This part connects a mower's cutter to the engine's crankshaft and clamps a belt pulley above it. Positions run down the shaft from the cutter carrier's upper face, in mm.

- Pulley: its lower face is at −36.
- Shaft: 25.4 diameter, ending at −7, with a 7/16-20 thread in its end.
- Key: 6.35 square, shared with the pulley, ending at −12.
- Carrier: 8 mm steel plate, to be centred and held so that it can come off.
- A 36 mm end washer with the shaft's bolt pulls the stack up.
- A fixed guard, from −24 to −22, has a 51 mm hole around this part.

The engine gives up to 14 N m, but a blade that hits a stone kicks back many times harder. Wet grass surrounds it. One per machine, 300 a year.

The stone strike governs, so the carrier is held by friction and not by bolts in shear. Two M8 bolts at 29 mm radius, with about 16 kN each and a friction of 0.15, hold 139 N m. That is ten times the engine's torque. At that point the key sees about 190 MPa in the hub, which C45 stands. A harder blow loads the bolts in shear.

The flange is 78 mm across and 12 thick, which gives the M8 threads one and a half diameters. Above it the hub is 45 mm across and passes the guard with 3 mm all round. Its top end bears on the pulley.

A 36 mm spigot centres the carrier. It is 8.5 mm long, 0.5 more than the plate, so the end washer presses on the hub alone. The broached keyway runs right through and leaves only 2.0 mm of wall in the spigot, at the corners of its floor, below the key's end. The hub is turned and bored from bar, then zinc plated.

The model, in CadQuery:

```python
"""Blade hub. Its flange bears on the carrier at z = 0, the spigot points to +z."""

import cadquery as cq

ENGINE_SHAFT = 25.4
ENGINE_KEY = (6.35, 6.35, 40)
BLADE_HUB_L, BLADE_HUB_D, BLADE_FLANGE, BLADE_FLANGE_T, SPIGOT_D, CARRIER_BOLTS = 36, 45, 78, 12, 36, 58
CARRIER_T = 8


def lathe_section(profile):
    """A turned piece's half section from corners (diameter, z)."""
    return cq.Workplane("XZ").polyline([(d / 2, z) for d, z in profile]).close()


def keyway_top(shaft, key):
    """From the axis to the floor of the hub's keyway."""
    return round(shaft / 2 + key[1] * 0.47, 1)


def keyed(profile, shaft, key):
    keyway = cq.Workplane("XY").box(keyway_top(shaft, key), key[0], 200, centered=(False, True, True))
    return lathe_section(profile).revolve(360, (0, 0, 0), (0, 1, 0)).cut(keyway)


SPIGOT_L = CARRIER_T + 0.5

hub = keyed([(ENGINE_SHAFT + 1, -BLADE_HUB_L), (BLADE_HUB_D, -BLADE_HUB_L), (BLADE_HUB_D, -BLADE_FLANGE_T), (BLADE_FLANGE, -BLADE_FLANGE_T), (BLADE_FLANGE, 0), (SPIGOT_D, 0), (SPIGOT_D, SPIGOT_L - 0.5),
             (SPIGOT_D - 1, SPIGOT_L), (ENGINE_SHAFT, SPIGOT_L), (ENGINE_SHAFT, 0.5 - BLADE_HUB_L)], ENGINE_SHAFT, ENGINE_KEY)
bolt_holes = (
    cq.Workplane("XY")
    .pushPoints([(0, -CARRIER_BOLTS / 2), (0, CARRIER_BOLTS / 2)])
    .circle(4)  # M8
    .extrude(-BLADE_FLANGE_T)
)

result = hub.cut(bolt_holes)
```
